- The axle on which a sprung page arm swivels, at the front edge of a book stand's ledge.
- Datum: the front face of a washer, 12 mm across and 1 mm thick with a 4.3 mm bore, lying on the ledge.
- In front of the washer, in order: two disc springs (bore 5.2 mm, 0.55 mm high each when free), then the arm's eye (bore 5.5 mm, 11 mm across, 0.61 mm thick).
- The springs should be squeezed by 0.4 mm in all, and stay so for years of turning. They then press with 55 N.
- The ledge is MDF. Behind the datum it has a 4 mm hole to a depth of 6.8 mm, then a 1.8 mm pilot to 22.8 mm.
- The arm's friction, up to 0.07 N m, must not loosen anything.
- Fingers and pages brush past it. Each stand has two: 20,000 a year.

Friction must stay constant, so it should depend on one length and not on how hard a screw is driven. The spigot is 1.3 mm long: 0.61 for the eye and 0.69 for springs that are 1.1 high when free. Its shoulder is screwed solid onto the washer, and that length is held to 0.1 mm. At 5.1 mm across it guides both springs and eye.

The 6 mm tail is 4.1 mm thick and is knurled straight to 4.25. It passes the washer and keys into the 4 mm hole, so the arm's friction goes into the ledge and not into the screw. A 0.3 mm chamfer leads it in.

The cap, 9 mm across and 2 mm high, covers the eye's bore and has a 1.4 mm rounded edge for fingers and paper. A 2.6 mm bore with a 5 mm countersink takes a 2.5 mm wood screw.

The steps only get smaller from the cap down, which suits cold heading in C10C steel at this number.

The model, in CadQuery:

```python
"""Pivot body. A domed cap over the arm's eye, a shouldered spigot on which the eye turns, and a knurled tail.

The origin is in the middle of the cap's underside, 1.3 mm in front of the washer's front face; Z points forward, out of the ledge.
"""

import cadquery as cq

PIVOT_SCREW_D = 2.5
PIVOT_BORE = 2.6
CAP_D, CAP_H, CAP_EDGE = 9, 2, 1.4
SPIGOT_D, SPIGOT_L, SPIGOT_ROOT = 5.1, 1.3, 0.2  # its shoulder is screwed solid on the washer, so its length alone sets the springs
TAIL_D, TAIL_L, TAIL_LEAD = 4.1, 6, 0.3  # knurled straight, to 4.25 over the crests, which key it in the ledge

body = cq.Workplane("XY").circle(CAP_D / 2).extrude(CAP_H)
body = body.faces(">Z").edges().fillet(CAP_EDGE)
body = body.faces("<Z").workplane().circle(SPIGOT_D / 2).extrude(SPIGOT_L)
body = body.edges(
    cq.selectors.BoxSelector((-SPIGOT_D, -SPIGOT_D, -0.1), (SPIGOT_D, SPIGOT_D, 0.1))
).edges("%CIRCLE").filter(lambda e: abs(e.radius() - SPIGOT_D / 2) < 0.01).fillet(SPIGOT_ROOT)
body = body.faces("<Z").workplane().circle(TAIL_D / 2).extrude(TAIL_L)
body = body.faces("<Z").edges().chamfer(TAIL_LEAD)
body = body.faces(">Z").workplane().cskHole(PIVOT_BORE, 2 * PIVOT_SCREW_D, 90)

result = body
```
